Operators lift a dripping reaction vessel out of our reactor, and the painted cover round it can't stand DMF. Please design a loose tray to shield it, removable without tools for washing. Datum is the vessel's axis on the bench, y to the rear. The cover has a flat at z 206, 150 in radius, from the front back to y 15. Beyond that its top is at z 196, 168 in radius in front with straight sides back to y 255. In the middle a drip sleeve, 111 inside, ends at z 202; what runs into it is led away. The vessel's lugs are 84 across and come up through the tray, and its lowest fitting then swings forward at z 210. A shelf surrounds the tray at x ±181 and y 74. The tray carries only a hand's weight. Make 150 a year.

PP stands DMF and piperidine and wipes clean, so the tray is white PP sheet, 3 mm thick, pressure-formed and trimmed. It simply rests on the cover's flat.

The height is settled from both sides. The flat at 206 plus the sheet and 0.1 mm of play brings the top to 209.1, and the vessel's fitting passes at 210. That leaves no height for a raised rim in front, so a large spill can run off the outer edge. In front and at the sides I accept that, since the skirt carries it past the cover's top edge. At the rear a plain edge wouldn't do: the cover runs on under the shelf, and the skirt ends only 1 mm above it, so the spill would land on the paint. A formed bead, 4 mm high, therefore runs along the rear edge and round both rear corners, and turns the spill to the sides or into the drip sleeve. Its crest lies 10 mm inside the edge, halfway across the 20 mm of sheet behind the opening, and runs forward to y 40, where the skirt has its full width. The bead reaches z 213.1, above the fitting's path, but the vessel leaves forward, so nothing passes there. Only a drop that lands behind the crest can still run off at the rear.

The skirt has a radius of 179 and ends at z 197, about 11 mm outside the cover's top and 2 mm clear of the shelf. The rear edge is at y 72, with 24 mm corners.

Round the vessel the sheet turns down over a 6 mm radius into a 103 mm opening. This collar ends 5 mm below the top of the drip sleeve and inside it, so drips near the vessel land in the sleeve.

The part in build123d (millimetres):

```python
"""Spill tray."""

import functools
from build123d import *

WALL = 3  # formed covers
DRAFT = 1  # degrees; covers are pressure-formed into hollow tools
TRIM = 8  # a formed cover runs so far past its trimmed rim
BEDDING = 0.1
PLATEAU_TOP = 206
TRAY_R, TRAY_BACK, TRAY_RIM = 179, 72, 197
TRAY_TOP = PLATEAU_TOP + BEDDING + WALL
WELL_R = 52
BEAD_H, BEAD_R, BEAD_IN, BEAD_END = 4, 6, 10, 40  # rear bead: height, outside radius, crest inside the tray's edge, y of its ends


def outline(corners):
    """A face from corners (u, v), or (u, v, radius) where they are rounded."""
    with BuildSketch() as sketch:
        Polygon(*[corner[:2] for corner in corners], align=None)
        for corner in corners:
            if len(corner) == 3 and corner[2] > 0:
                fillet(sketch.vertices().sort_by_distance((*corner[:2], 0))[0], corner[2])
    face = sketch.sketch.face()
    return face if face.normal_at().Z > 0 else -face


def revolved(corners, mode=Mode.ADD):
    """Revolves a half section (r, z) about z."""
    revolve(Plane.XZ * outline(corners), Axis.Z, mode=mode)


def block(xs, ys, zs, mode=Mode.ADD):
    with Locations(tuple(sum(span) / 2 for span in (xs, ys, zs))):
        Box(*[abs(span[1] - span[0]) for span in (xs, ys, zs)], mode=mode)


def rear_bead(inset):
    """A round bead along the rear edge and both rear corners, which keeps a spill off the cover behind."""
    x, y, z = TRAY_R - BEAD_IN, TRAY_BACK - BEAD_IN, TRAY_TOP + BEAD_H - BEAD_R
    ends = [(-x, BEAD_END, z), (x, BEAD_END, z)]
    with BuildPart() as bead:
        with BuildLine() as path:
            FilletPolyline(ends[0], (-x, y, z), (x, y, z), ends[1], radius=24 - BEAD_IN)
        with BuildSketch(Plane(ends[0], z_dir=(0, 1, 0))):
            Circle(BEAD_R - inset)
        sweep(path=path.line)
        with Locations(*ends):
            Sphere(BEAD_R - inset, rotation=(90, 0, 0))
    return bead.part


@functools.cache
def spill_tray_body(inset):
    low, half = TRAY_RIM - TRIM, TRAY_R - inset
    collar = [(0, low - 1), (WELL_R - 1 + inset, low - 1), (WELL_R + inset, TRAY_TOP - inset, 6 - inset), (WELL_R + 20, TRAY_TOP - inset), (WELL_R + 20, TRAY_TOP + 5), (0, TRAY_TOP + 5)]
    with BuildPart() as body:
        with BuildSketch(Plane.XY.offset(low)) as plan:
            with BuildLine():
                ThreePointArc((-half, 0), (0, -half), (half, 0))
                Polyline((half, 0), (half, TRAY_BACK - inset), (-half, TRAY_BACK - inset), (-half, 0))
            make_face()
            fillet(plan.vertices().group_by(Axis.Y)[-1], 24 - inset)
        extrude(amount=TRAY_TOP - inset - low, taper=DRAFT)
        fillet(body.edges().group_by(Axis.Z)[-1], 9 - inset)
        revolved(collar, Mode.SUBTRACT)
        add(rear_bead(inset))  # after the collar, whose cut would take its middle away
    return body.part


def formed(body, xs, ys, zs, wall=WALL):
    """The skin of a body, trimmed to a box."""
    add(body(0))
    block(xs, ys, zs, Mode.INTERSECT)
    add(body(wall), mode=Mode.SUBTRACT)


WIDE = (-400, 400)

with BuildPart() as tray:
    formed(spill_tray_body, WIDE, WIDE, (TRAY_RIM, 400))

result = tray.part
```
